Forty a year: the block at the root of a soft silicone finger. The datum is its lower front edge at mid-width, x along the finger, z up.

- Finger: 15 wide, 15.8 high, moulded round the block above z = 1.9 and cured warm. The layer below holds the cloth and is glued on afterwards. The finger fills the space ahead of x = 0. Its air chamber, 11.5 wide, starts at x = 8.5 and spans z = 1.9 to 14.
- Air: a 3.2 mm soft tube enters from the side and must end in that chamber.
- Load: a cloth strip, 0.3 thick with an 8 mm wide tongue, arrives at z = 1.0 to 1.3. The tongue starts at x = 5.5 and is 16 mm long. It pulls 32 N forward and 15 N down.
- Above: a fork from z = 17.1 under a plate at 22.5. Its ledges are 2.6 thick, 9.4 apart, with 13.4 clear above them. It is closed ahead of x = −1.8 and open behind.

The cloth carries everything, so it gets a mechanical anchor. A 0.7 mm tunnel leads the tongue to a pocket, where it loops over a 1.5 mm steel pin. The pocket is open below, so the tongue can be drawn taut and potted. The tunnel's lower lip, rounded to 0.5 mm, takes the 15 N downward pull off the silicone.

That lip is only 1 mm thick and the block goes through a warm cure. This decides for PA12, powder printed, with every passage open at both ends to clear it.

A 5.5 mm spigot with a groove all round keys the silicone. The tube makes a quarter turn of 7.5 mm radius in a 3.8 mm way, which then narrows to 3.2 mm and shuts out the poured silicone.

On top, a T-head 13 mm wide sits over the fork's ledges on a 9 × 8 mm neck. The pull bends the neck by 32 × 15.7 − 15 × 11 = 337 N mm, or 3.5 MPa.

CAD program (CadQuery, mm):

```python
"""Root block."""

import cadquery as cq

FIT = 0.2  # a side, between the fabric's tongue and the block
MOUTH_EDGE = 0.3  # the lead-in of small holes
FINGER_W = 15
CHAMBER_TOP = 14
CHAMBER_W_ROOT = 11.5
ROOT_WALL = 3  # closes the first chamber, and grips the tube
CHAMBER_R = 0.5
FABRIC_H = 1
TONGUE_W = 8
BLOCK_L = 10
SEAT_H = 22.5  # up to the plate
BLOCK_EDGE_R = 1
NECK_W, HEAD_W, HEAD_END = 9, 13, -2
HEAD_SUNK = 0.6  # under the fork's top, so that the fork alone seats on the plate
SPIGOT_L = 5.5
FOOT_H = 2.5  # the spigot's foot, through which the fabric runs
WAIST_L, WAIST_DEPTH, WAIST_Z = 2.5, 1, 4  # the groove all round that keys the silicone
PORT_X, PORT_Z, PORT_D = -7, 12, 3.8
FEED_SLOPE, FEED_NECK_L = 17, 4  # the tube's way falls toward the chambers, and narrows onto the tube
PIN_X, PIN_Z, PIN_HOLE = -4.5, 3.5, 1.7
PIN_STOP_D = 1  # a drift hole in the shoulder that stops the pin
TUNNEL_H, LIP_R = 0.7, 0.5  # the fabric's way through the foot, and the rounded lip that it pulls over
POCKET_L, POCKET_H, POCKET_R = 7, 6.5, 2  # round the keeper pin, open below
SADDLE_H = 5.4  # the fork's height
LEDGE_T, LEDGE_PLAY = 2.6, 0.4  # epoxy fills the play
PIN_L = 12
TUBE_D = 3.2
FEED_R = FINGER_W / 2
FEED = cq.Plane(cq.Location((PORT_X, -FINGER_W / 2, PORT_Z), (0, FEED_SLOPE, 0)))
FEED_END = cq.Plane(FEED.toWorldCoords((FEED_R, FEED_R, 0)), FEED.yDir, FEED.xDir)
NECK_Z = SEAT_H - SADDLE_H - LEDGE_PLAY
HEAD_Z = SEAT_H - SADDLE_H + LEDGE_T


def spigot():
    """The root block's nose, round which the silicone is cast. It holds the finger's root, and seals nothing."""
    on_foot = (False, True, False)
    waist = (
        cq.Workplane(origin=(0, 0, WAIST_Z))
        .box(WAIST_L, CHAMBER_W_ROOT - 2 * WAIST_DEPTH, CHAMBER_TOP - WAIST_DEPTH - WAIST_Z, centered=on_foot)
        .edges("|X")
        .fillet(CHAMBER_R)
    )
    head = (
        cq.Workplane(origin=(WAIST_L, 0, 0))
        .box(SPIGOT_L - WAIST_L, CHAMBER_W_ROOT, CHAMBER_TOP, centered=on_foot)
        .edges("|X and >Z")
        .fillet(CHAMBER_R)
    )
    return cq.Workplane().box(SPIGOT_L, CHAMBER_W_ROOT, FOOT_H, centered=on_foot).union(head).union(waist)


def feed_way(d):
    """A round way from the side port: a quarter turn inside the root block."""
    return (
        cq.Workplane(cq.Plane(FEED.origin, FEED.xDir, FEED.yDir))
        .circle(d / 2)
        .revolve(90, (FEED_R, 0), (FEED_R, 1))
    )


def t_head(top):
    """Section of the root block's neck and head, seen along the finger."""
    section = cq.Sketch()
    for width, foot in ((NECK_W, NECK_Z), (HEAD_W, HEAD_Z)):
        section = section.push([(0, (foot + top) / 2)]).rect(width, top - foot).reset()
    return section.clean()


def fabric_pocket():
    """Pocket and tunnel for the fabric's tongue, open below and at the spigot's end."""
    pocket_end = PIN_X + POCKET_L / 2
    tunnel_top = FABRIC_H + TUNNEL_H
    lips = [
        cq.selectors.NearestToPointSelector(p)
        for p in ((SPIGOT_L, 0, FABRIC_H), (pocket_end, 0, tunnel_top))
    ]
    return (
        cq.Workplane("XZ")
        .polyline(
            [
                (PIN_X - POCKET_L / 2, 0),
                (PIN_X - POCKET_L / 2, POCKET_H),
                (pocket_end, POCKET_H),
                (pocket_end, tunnel_top),
                (SPIGOT_L, tunnel_top),
                (SPIGOT_L, FOOT_H),
                (SPIGOT_L + ROOT_WALL, FOOT_H),
                (SPIGOT_L + ROOT_WALL, 0),
                (SPIGOT_L, 0),
                (SPIGOT_L, FABRIC_H),
                (pocket_end, FABRIC_H),
                (pocket_end, 0),
            ]
        )
        .close()
        .extrude(TONGUE_W / 2 + FIT, both=True)
        .edges("|Y and >Z")
        .fillet(POCKET_R)
        .edges(lips[0] + lips[1])
        .fillet(LIP_R)
    )


def make_root_block():
    """Holds the finger's root, anchors its fabric, and guides the tube from the side port to the chambers."""
    side = cq.Workplane("XZ", origin=(0, -FINGER_W / 2, 0))
    block = (
        cq.Workplane(origin=(-BLOCK_L, 0, 0))
        .box(BLOCK_L, FINGER_W, NECK_Z, centered=(False, True, False))
        .edges("|Y and <X and <Z")
        .fillet(BLOCK_EDGE_R)
        .union(spigot())
    )
    # T-head for the fork
    block = block.union(
        cq.Workplane("YZ", origin=(-BLOCK_L, 0, 0))
        .placeSketch(t_head(SEAT_H - HEAD_SUNK))
        .extrude(BLOCK_L + HEAD_END)
    )
    # The tube's way from the port. It narrows onto the tube, and so shuts out the poured silicone
    neck = cq.Solid.makeCone(PORT_D / 2, TUBE_D / 2, FEED_NECK_L, FEED_END.origin, FEED_END.zDir)
    tube = cq.Workplane(FEED_END).workplane(offset=FEED_NECK_L).circle(TUBE_D / 2).extrude(ROOT_WALL)
    block = block.cut(feed_way(PORT_D)).cut(cq.Workplane(obj=neck)).cut(tube)
    # Pocket and tunnel for the fabric's tongue. The lip under the tunnel takes the fabric's downward pull off the finger's seam
    block = block.cut(fabric_pocket())
    # Hole for the keeper pin, ISO 2338, with a shoulder at its far end
    block = (
        block.copyWorkplane(side)
        .pushPoints([(PIN_X, PIN_Z)])
        .cboreHole(PIN_STOP_D, PIN_HOLE, (FINGER_W + PIN_L) / 2)
    )
    return (
        block.faces("<Y or >Y")
        .edges("%CIRCLE")
        .filter(lambda rim: rim.Center().z > BLOCK_EDGE_R)
        .chamfer(MOUTH_EDGE)
    )


result = make_root_block()
```
